The helper's emergency stop sits in the side of a mobile gait trainer that brushes past door frames. A standard button on the surface would stick out 17 mm. We want it sunk so that no more than 15 mm stands proud, yet a flat hand must still hit it.

The button has a 22 mm barrel with a 26 mm nut behind the panel, which may be 1 to 6 mm thick. Its collar is 30 mm across and its mushroom 36 mm. The machine's side there is a flat plastic shell, 3 mm thick, which may be cut to suit. A steel frame plate stands 18 mm behind the shell's inner face, with a window for the barrel.

Assume a slap of 250 N. Thirty a year.

A shallow cup behind the shell lowers the button's seat by 6 mm, which leaves the mushroom 11 mm proud. Thirty a year don't pay for a mould, so it is printed in PA12 powder and dyed yellow. ISO 13850 asks for yellow behind a red stop button, and the 30 mm collar hides under the mushroom, so the cup's floor has to show the colour round it. The powder must be white, as grey PA12 takes only dark dyes.

The well is 46 mm across. Round a 36 mm mushroom that leaves 5 mm, so the button still moves freely. The shell itself gives the first 3 mm of depth and the cup the other 3.

The floor is 3 mm thick with a 22.5 mm hole. Behind it, a 40 mm recess gives the nut and a socket room. At the recess's edge, 250 N over π × 40 × 3 mm is under 1 MPa in shear. Bending counts for more: the collar presses 5 mm inside that edge, and 250 N × 5 mm over π × 40 × 3² / 6 mm³ is about 7 MPa, where printed PA12 bears some 40.

The whole cup is 9 mm deep, so it stays 9 mm clear of the frame plate. Two lugs, 72 mm over their ends, take four tapping screws through the shell, outside the well.

The part in OpenSCAD (millimetres):

```openscad
// Stop cup. Sinks the side stop button's collar into the shell; z = 0 is the shell's inner face.
// Dyed yellow, as the background of a red stop button.

$fn = 96;

SIDE_STOP_D = 46;
CUP_DEPTH = 6;
SIDE_STOP_SCREWS = [for (a = [-11, 11], b = [-30, 30]) [a, b]];
PANEL_HOLE = 22.5;
height = 9;
corner_r = 6;
eps = 0.01;

// Holes right through, along Z.
module holes(points, d) {
    for (p = points)
        translate([p[0], p[1], -height - eps])
            cylinder(d = d, h = height + 2 * eps);
}

difference() {
    translate([0, 0, -height])
        linear_extrude(height)
            union() {
                offset(r = corner_r)
                    square(2 * SIDE_STOP_SCREWS[3], center = true);
                circle(d = SIDE_STOP_D + 6);
            }

    translate([0, 0, -(CUP_DEPTH - 3)])
        cylinder(d = SIDE_STOP_D, h = CUP_DEPTH - 3 + eps);

    // room for the nut
    translate([0, 0, -height - eps])
        cylinder(d = 40, h = height - CUP_DEPTH + eps);

    holes([[0, 0]], PANEL_HOLE);
    holes(SIDE_STOP_SCREWS, 2.3);
}
```
